A steering arm is held on centre by three nested C-shaped springs, and this is the middle one. About the common axis it has the space between radii 4.20 and 4.74 mm. Its ends rest on two lugs whose faces lie 30 degrees either side of +X, one lug above the other. Between the parts that carry the lugs there is 4.5 mm of height; at the back, for 110 degrees each side of -X, both are hollowed a further 1.4 mm, the upper one fading out from X -3 to +3 mm. In a kerb blow one lug turns up to 20 degrees past the other, either way, and the spring must bring it back. At rest it should already hold about 0.07 N m. It is pushed on from above, over the lower lug, without a tool to spread it. Yearly need: 100,000.

Only 0.54 mm of radial room is free, so the spring is a 0.5 mm strip, stamped flat, curled and hardened. It sits at 4.47 mm radius and spans 300 degrees, up to the lugs' faces. It is curled about 12.5 degrees tighter than it sits, which gives the preload.

Bending is greatest at the back and small at the ends. At one width throughout, 32.5 degrees of total bending would strain the back by 0.25 × 2 × 0.567 / (3π × 4.47) = 0.67%, close to the 0.7% that hardened strip recovers from. So I use the hollows. The strip is 4.3 mm high at its ends and 7.1 mm at the back, over 25 degrees each side, and both edges ramp down to 100 degrees. The extra stiffness there moves bending toward the ends.

The lower corners at the tips are cut by 0.6 mm. They ride up the lug and spread the spring as it is pushed on.

The model, in CadQuery:

```python
"""Middle leaf."""

import cadquery as cq
from math import cos, radians, sin

PLAY = 0.05  # a side, inside the innermost spring
HUB_Z = 30.6
FLANGE_T = 2.2
COLLAR_TOP_Z = 37.3
LUG_ANGLE = 30
BARREL_D = 7.3
COLLAR_PLAY = 0.2
COLLAR_H = COLLAR_TOP_Z - HUB_Z - FLANGE_T - COLLAR_PLAY
LEAF_T, LEAF_GAP, LEAF_CORNER = 0.5, 0.02, 0.6  # three C springs nest in one another, each COLLAR_H high at its ends
LEAF_R = [BARREL_D / 2 + PLAY + LEAF_T / 2 + k * (LEAF_T + LEAF_GAP) for k in range(3)]
BELLY_H, BELLY_ANGLES = 1.4, (25, 100)  # each is wider at its back, where it bends most: in full and in part, degrees to each side


def polar(r, angle):
    return r * cos(radians(angle)), r * sin(radians(angle))


def tangent_plane(r, angle):
    """The upright plane that touches a circle of r at that angle; its X runs anticlockwise."""
    return cq.Plane(origin=(*polar(r, angle), 0), xDir=(*polar(1, angle + 90), 0), normal=(*polar(1, angle), 0))


r = LEAF_R[1]
both_edges = True

full, part = BELLY_ANGLES
ramp = r * sin(radians(part - full) / 2)
spring = cq.Workplane("XY")
for half, z, high in ((180 - LUG_ANGLE, 0, COLLAR_H), (part, -BELLY_H, BELLY_H)):
    band = (
        cq.Workplane("XZ")
        .moveTo(r, z + high / 2)
        .rect(LEAF_T, high)
        .revolve(2 * half, (0, 0, 0), (0, 1, 0))
        .rotate((0, 0, 0), (0, 0, 1), 180 - half)
    )
    spring = spring.add(band) if not spring.solids().vals() else spring.union(band)

# The belly's two ramps run out where the leaf bends little
for side in (-1, 1):
    spring = spring.cut(
        cq.Workplane(tangent_plane(r, 180 + side * (full + part) / 2))
        .polyline([(-side * ramp, -BELLY_H), (2 * side * ramp, -BELLY_H), (2 * side * ramp, 0), (side * ramp, 0)])
        .close()
        .extrude(3 * LEAF_T, both=True)
    )
if both_edges:
    spring = spring.mirror("XY", (0, 0, COLLAR_H / 2), union=True)

# The cut corners ride up the lower lug and spread the leaf
for side in (-1, 1):
    spring = spring.cut(
        cq.Workplane(tangent_plane(r, side * LUG_ANGLE))
        .polyline([(0, 0), (side * LEAF_CORNER, 0), (0, LEAF_CORNER)])
        .close()
        .extrude(3 * LEAF_T, both=True)
    )

result = spring
```
